Keep an 8.2 kg battery from sliding back out of its tray in a patrol robot, with a part that a technician can take off from the side. Datum is the middle of the lower edge of the pack's end face. The tray's flange stands 1.5 mm proud of that face, reaches from the datum down to 18 mm below it, and has two M5 nuts at 35 mm to either side and 11 mm down. A carrying handle juts out of the face from 55 mm up, and sockets sit above it. A self-adhesive rubber pad, 60 × 20 × 2 mm, goes between part and pack. The pack's far end stands against a tab of the tray. A shove on the robot pushes the pack outward with about 30 N. 100 a year.

About 30 N is little, so a flat plate is enough and no bend is needed. It is laser-cut from 3 mm aluminium and tumbled, since hands touch its edges.

The plate lies on the tray's flange, 1.5 mm off the pack. The 2 mm pad fills that gap and is squeezed by 0.5 mm, which takes up the pack's tolerance and stops rattle. The pad must be soft cellular rubber, which takes about 70 N for that (0.06 MPa on 1200 mm²). Solid rubber would take at least 900 N, and so bend the plate at the holes with about 215 MPa, more than sheet such as 5052-H32 bears.

Two 5.5 mm holes match the nuts. The foot is 92 mm wide round them, and the plate narrows toward the top, where it only has to back the 60 mm pad. It ends 30 mm up, well under the handle, so the pack can be gripped as soon as the clamp is off. With the pad centred 18 mm up, the lever to the screws is 29 mm; the squeeze and the shove, at most 100 N together, then bend the plate at the holes with about 24 MPa, which it bears easily.

CAD program (CadQuery, mm):

```python
"""Battery clamp. Screwed to the tray's flange, it presses the pack against the tab through a rubber pad.
x runs along the pack's lower edge, y points up, and z toward the pack; z = 0 is the plate's outer face, 4.5 mm outside the datum."""

import cadquery as cq

PLATE = 3
TRAY_LIP = 18
CLAMP_SCREWS = [(35, -11), (-35, -11)]
CLAMP_PAD = (60, 2)


def both(half):
    """Corners of the right half, and their mirror image."""
    return [*half, *[(-x, y) for x, y in half[::-1]]]


result = (
    cq.Workplane("XY")
    .polyline(both([(46, -TRAY_LIP), (46, 0), (CLAMP_PAD[0] / 2 + 4, 30)]))
    .close()
    .extrude(PLATE)
    .edges("|Z exc (<Y or >Y)").fillet(10)
    .edges("|Z and (<Y or >Y)").fillet(4)
    .faces(">Z").workplane(origin=(0, 0, 0))
    .pushPoints(CLAMP_SCREWS)
    .hole(5.5)
)
```
